A safety valve screws into the side of a coffee maker's boiler and must open at 2.3 to 2.9 bar of steam without being adjusted; this part is its housing, and 100,000 are needed a year. Measured inward from the flat face it tightens against, the boiler offers an O-ring recess 8.5 mm across and 0.78 mm deep (O-ring 6.5 × 1 mm), then an M7 × 0.75 thread to 5.2 mm, beyond which nothing may project because a funnel stands close by. Inside, it holds a 3 mm steel ball that lifts 0.6 mm, a spring (3.1 mm outside, 11 mm free, 0.21 N/mm, touching the ball 0.75 mm beyond its centre) and, as the spring's outer stop, a washer 5 mm across, 0.3 mm thick, with a 2.2 mm bore through which the steam leaves.

Nothing may be adjusted, so machined faces alone must set the opening pressure. A 2.2 mm seat has 3.8 mm² of area, and 2.65 bar on it is 1.0 N. That asks for 4.8 mm of spring compression, so the shoulder under the washer is cut to leave the spring 6.2 mm long. A lip 0.5 mm thick is crimped over the washer and only retains it.

The body is turned from 9 mm hexagon bar in C260 brass, which is ductile enough for the crimp and for a seat coined by the ball. The 3.8 mm chamber leaves 4.3 mm² round the ball, more than the 2.8 mm² that opens at full lift.

The shank is 5.2 mm long and ends level with the thread. Under the hexagon it is relieved to 6 mm over 1.2 mm, which gives the thread a run-out and clears the O-ring's bore.

The part in FreeCAD (millimetres):

```python
"""Valve body. The ball seats in the shank; the cap lies on a shoulder, which sets the spring's length."""

from math import cos, radians, sin, tan
import FreeCAD as App
import Part
from FreeCAD import Vector

HEX_AF, HEX_H, HEX_CHAMFER, NOSE_D, NOSE_H = 9, 3, 0.7, 7.6, 1
VALVE_H, VALVE_LIP, LIP_EDGE_R, LIP_BORE = 5, 0.5, 0.4, 4.2
SHANK_D = 7
SHANK_L = 5.2
SHANK_CHAMFER = 0.6
SHANK_PLAY = 0.05
SHANK_RELIEF_D, SHANK_RELIEF_W = 6, 1.2
SEAT_D = 2.2
VALVE_SEAT_Z = -3.8
CHAMBER_D = 3.8
DRILL_POINT = 140
CAP_T = 0.3
CAP_SEAT_D = 5.1
CAP_Z = VALVE_H - VALVE_LIP - CAP_T


def slope(angle):
    return tan(radians(angle))


LIP_R = CAP_SEAT_D / 2 + VALVE_LIP
SHANK_R = (SHANK_D - SHANK_PLAY) / 2
SHANK = [(SHANK_R - SHANK_CHAMFER, -SHANK_L), (SHANK_R, SHANK_CHAMFER - SHANK_L), (SHANK_R, -SHANK_RELIEF_W),
         (SHANK_RELIEF_D / 2, -SHANK_RELIEF_W), (SHANK_RELIEF_D / 2, 0)]
NOSE = [(LIP_R, VALVE_H - VALVE_LIP), (NOSE_D / 2, HEX_H + NOSE_H), (NOSE_D / 2, HEX_H), ((HEX_AF - VALVE_LIP) / 2, HEX_H),
        (HEX_AF / 2 + 1, HEX_H - HEX_CHAMFER)]
CRIMPED_LIP = [(CAP_SEAT_D / 2, CAP_Z + CAP_T), (LIP_BORE / 2, CAP_Z + CAP_T), (LIP_BORE / 2, VALVE_H), (LIP_R, VALVE_H)]
CHAMBER = [(CAP_SEAT_D / 2, CAP_Z), (CHAMBER_D / 2, CAP_Z), (CHAMBER_D / 2, VALVE_SEAT_Z + (CHAMBER_D - SEAT_D) / 2 / slope(DRILL_POINT / 2)),
           (SEAT_D / 2, VALVE_SEAT_Z), (SEAT_D / 2, -SHANK_L)]

profile = [Vector(r, 0, z) for r, z in [*SHANK, (HEX_AF / 2 + 1, 0), *NOSE[::-1], *CRIMPED_LIP[::-1], *CHAMBER]]
turned = Part.Face(Part.makePolygon(profile + profile[:1])).revolve(Vector(0, 0, 0), Vector(0, 0, 1), 360)
lip_edges = [
    e for e in turned.Edges
    if isinstance(e.Curve, Part.Circle)
    and abs(e.Curve.Radius - LIP_R) < 1e-6
    and abs(e.Curve.Center.z - VALVE_H) < 1e-6
]
turned = turned.makeFillet(LIP_EDGE_R, lip_edges)

hex_r = HEX_AF / 2 / cos(radians(30))
corners = [Vector(hex_r * cos(radians(a)), hex_r * sin(radians(a)), -2 * VALVE_H) for a in range(0, 360, 60)]
hexagon = Part.Face(Part.makePolygon(corners + corners[:1])).extrude(Vector(0, 0, 4 * VALVE_H))
body = hexagon.common(turned)

result = body
Part.show(result)
```
